The free end of an actuator's lead screw has to be steadied inside the hollow, anodised aluminium rod that it drives, and the same piece is the last stop if the limit switch at the open end fails. It sits on a steel seat 7.4 mm in diameter and 4 mm long, between the screw's shoulder and a 12 mm washer, and the screw turns at 240 rpm while the rod, with a 14 mm bore and an M15 x 1 thread at its foot, slides past. The drive nut, whose end face is a ring from 10.7 to 15 mm across, may run against it with 2,000 N; it works in grease from -20 to 60 °C, and 50,000 are needed a year.

The piece rubs on an aluminium bore and now and then takes a blow, so I choose acetal homopolymer: it slides on the anodised bore without scoring it, gives a little at the stop and keeps more of its strength in the heat than moist nylon. It is a plain moulded ring.

The outside is 13.7 mm. That leaves 0.15 mm a side in the 14 mm bore and still passes the crests of the M15 x 1 thread, which are about 13.9 mm across. One degree of draft takes it to 13.6 mm at the far end.

The bore is 7.6 mm, 0.1 mm a side on the seat. The height is 4 mm, the same as the seat, so the washer clamps on the steel and hardly squeezes the acetal.

At the stop, the nut meets a ring from 10.7 to 13.7 mm, 57 mm². With 2,000 N that is 35 MPa on the nut's side, but a 12 mm washer behind would back only the part from 10.7 to 12 mm, 23 mm². Straight through, that is up to 86 MPa, and acetal yields at about 70 MPa even at room temperature, so the ring could be crushed over the washer's edge.

I therefore ask the washer's designer for 13 mm outside instead of 12, with the same hole and thickness; it still passes the rod's thread. It backs 43 mm², and the pressure falls to 47 MPa at most. At 60 °C moist nylon yields at about 30 MPa, less than even the 35 MPa on the nut's side, while acetal homopolymer still yields at about 50 MPa. That leaves little in hand, so the full 2,000 N is to be tested there; the blow itself is to be tested too.

CAD program (CadQuery, mm):

```python
"""Tip bushing, moulded in acetal homopolymer."""

import cadquery as cq

DRAFT = 1
ROD_THREAD = 15
ROD_PITCH = 1
TIP_SEAT = 7.4
BUSHING_H = 4

bushing = (
    cq.Workplane("XY")
    .circle((ROD_THREAD - ROD_PITCH - 0.3) / 2)
    .extrude(BUSHING_H, taper=DRAFT)
    .faces("<Z")
    .workplane(origin=(0, 0, 0))
    .hole(TIP_SEAT + 0.2)
)

result = bushing
```
